- The centre of a wheelchair's drive wheel: it takes a foam-filled tyre on the outside and the gearbox shaft inside.
- Datum: the tyre's middle plane; outward is positive.
- Tyre 3.00-4: bead diameter 100 mm, 55 mm between rim flanges. Its sidewalls flare out from 124 mm diameter.
- The tyre can't be stretched over a flange, so the outer one is a separate ring, held by six M5 screws on an 82 mm circle.
- Shaft: 17 mm with a 5 × 36 key from −24 to +12. A 24 mm support washer bears at −28, an M12 nut's washer at +16.
- Loads: 1,200 N radial, 720 N sideways at the tread, 60 N m peak.
- Gearbox bolt heads reach −46.
- 100 wheels a year, used indoors.

One solid piece keeps tyre and shaft concentric, so I turn the hub from a 6061-T6 billet. The inner flange, 122 mm across and 5 mm thick, is part of it and stays inside the tyre's flare. The 100 mm bead seat is open at its outer end, so the tyre slides on before the ring closes it.

The bore is reamed to 17 mm and broached for the key; its 44 mm length resists tilting under the side force. At 60 N m the key pushes with 7.1 kN on 31 × 2 mm, which is 114 MPa and safe in this alloy.

A 62 mm recess outside the bore sinks most of the nut and leaves room for a socket. Six 26 mm through holes take out weight. They leave 5 mm webs between them and 6 mm under the bead seat. The M5 threads lie midway between the holes, where the metal is thickest.

The model, in FreeCAD:

```python
"""Wheel hub. Its z runs outward from the gearbox's mounting face; the tyre's middle plane, the brief's datum, lies at z = 110."""

import math
import FreeCAD as App
import Part
from FreeCAD import Vector

Z = Vector(0, 0, 1)
PITCH = {3: 0.5, 4: 0.7, 5: 0.8, 6: 1, 6.35: 1.27, 8: 1.25, 10: 1.5, 12: 1.75}
EDGE = 0.5  # lead-in chamfer of turned pieces


def sin(degrees):
    return math.sin(math.radians(degrees))


def cos(degrees):
    return math.cos(math.radians(degrees))


def polar(radius, *angles):
    return [(radius * cos(a), radius * sin(a)) for a in angles]


def down(spots, top, d, depth):
    """Holes drilled along -z from the height top."""
    return [Part.makeCylinder(d / 2, depth, Vector(x, y, top), -Z) for x, y in spots]


WHEEL_X = 290
TUBE_W = 40
RAIL_X = 150
RAIL_OUT = RAIL_X + TUBE_W / 2
DRIVE_PLATE_T = 10
CASE_X = RAIL_OUT + DRIVE_PLATE_T
KEY_WIDTH, KEY_HUB = 5, 2.3  # DIN 6885 A: width of the key, depth of the keyway in the hub
HUB_BORE = 17
HUB_FROM, HUB_TO = 82, 126
WHEEL_AT = WHEEL_X - CASE_X
BEAD_D, RIM_W, RIM_D, RIM_T = 100, 55, 122, 5  # rim for a 3.00-4 tyre
RIM_IN, RIM_OUT, RIM_BORE = WHEEL_AT - RIM_W / 2, WHEEL_AT + RIM_W / 2, 62
# each step and bore: diameter, from, to
HUB_STEPS = [(RIM_D, RIM_IN - RIM_T, RIM_IN), (BEAD_D, RIM_IN, RIM_OUT)]
HUB_BORES = [(80, RIM_IN - RIM_T, HUB_FROM), (HUB_BORE, HUB_FROM, HUB_TO), (RIM_BORE, HUB_TO, RIM_OUT)]
RIM_SCREWS = polar(41, *range(30, 360, 60))
HUB_HOLES, HUB_HOLE_D = polar(31, *range(0, 360, 60)), 26


def down_blind(spots, top, d, depth):
    """Tapped blind holes: the core hole runs on three pitches past the thread."""
    return down(spots, top, d, depth) + down(spots, top, d - PITCH[d], depth + 3 * PITCH[d])


def contour(steps, outward):
    """The corners (r, z) along turned steps (outward 1) or bores (-1), with a lead-in on each edge that stands proud."""
    points = []
    for k, (d, low, high) in enumerate(steps):
        for z, inward, neighbour in ((low, 1, k - 1), (high, -1, k + 1)):
            rise = outward * (d - steps[neighbour][0]) / 2 if 0 <= neighbour < len(steps) else 9
            edge = min(EDGE, rise / 4, (high - low) / 4)
            points += [(d / 2 - outward * edge, z), (d / 2, z + inward * edge)][::inward] if rise > 0 else [(d / 2, z)]
    return points


def half_section(steps, bores):
    corners = contour(steps, 1) + contour(bores, -1)[::-1]
    points = [Vector(r, 0, z) for r, z in corners]
    return Part.Face(Part.makePolygon(points + points[:1]))


hub = half_section(HUB_STEPS, HUB_BORES).revolve(Vector(0, 0, 0), Z, 360)

keyway = Part.makeBox(HUB_BORE / 2 + KEY_HUB, KEY_WIDTH, HUB_TO - HUB_FROM, Vector(0, -KEY_WIDTH / 2, HUB_FROM))
hub = hub.cut(keyway)

for hole in down(HUB_HOLES, RIM_OUT, HUB_HOLE_D, RIM_W + RIM_T):
    hub = hub.cut(hole)
for hole in down_blind(RIM_SCREWS, RIM_OUT, 5, 14):
    hub = hub.cut(hole)

result = hub.removeSplitter()
Part.show(result)
```
